Two of these plates, 12,000 a year, close the ends of a servo motor's rotor core and carry its torque, up to 69 Nm in a jam, to the shaft at about 100 C. Counted from the axis, with a key at 0 degrees, each grips a 42.08 mm steel shaft seat, and the front one clears an 8 mm wide key whose top is at 24 mm radius; eight 8.04 mm steel rods, on an 86 mm circle from 22.5 degrees, press into it. It lies flat against eight steel poles of alternating polarity and the 18 mm wide magnets between them, which reach from 23.2 to 53.2 mm radius and must not creep out, and the rotor passes endwise through a 114 mm bore.

The plate touches north and south poles at once, so it must not be magnetic: ordinary steel would short their flux. I use 304, laser cut from 10 mm plate. The bore and the eight rod holes are then finished in one set-up and the keyway is broached.

The diameter is 108 mm. The magnets' outer corners lie at 54 mm radius, so the plate just covers them and stays well inside the 114 mm bore.

A 42 mm bore on the 42.08 mm seat is a shrink fit. Stainless outgrows the shaft by nearly 0.02 mm when hot. The 0.06 mm left would give some 120 MPa, and at a friction of 0.12 one plate would hold about 350 Nm. But when cold, hoop tension and pressure combine to some 330 MPa at the bore, past the yield of 304. The bore yields and grips less, so the key backs up the front plate, and the grip should be tested after heat cycles. The rod holes are 8 mm, 0.04 mm tight.

The model, in build123d:

```python
"""End plate."""

import math
from build123d import *

LEAD = 0.5  # lead-in chamfers
POLES = 8
ROD_D = 8
ROD_CIRCLE = 43
END_PLATE_D = 108
END_PLATE_T = 10
CORE_SEAT_D = 42
HUB_KEYWAY = (8.05, 3.3)


def polar(radius, angle):
    return radius * math.cos(math.radians(angle)), radius * math.sin(math.radians(angle))


def around(radius, first, count=4):
    return [polar(radius, first + 360 * k / count) for k in range(count)]


RODS = around(ROD_CIRCLE, 180 / POLES, POLES)

with BuildPart() as plate:
    with BuildSketch():
        Circle(END_PLATE_D / 2)
        Circle(CORE_SEAT_D / 2, mode=Mode.SUBTRACT)
        with Locations(*RODS):
            Circle(ROD_D / 2, mode=Mode.SUBTRACT)
    extrude(amount=END_PLATE_T)
    chamfer([e for e in plate.edges().filter_by(GeomType.CIRCLE) if e.radius < END_PLATE_D / 4], LEAD)
    Box(CORE_SEAT_D / 2 + HUB_KEYWAY[1], HUB_KEYWAY[0], END_PLATE_T, align=(Align.MIN, Align.CENTER, Align.MIN), mode=Mode.SUBTRACT)

result = plate.part
```
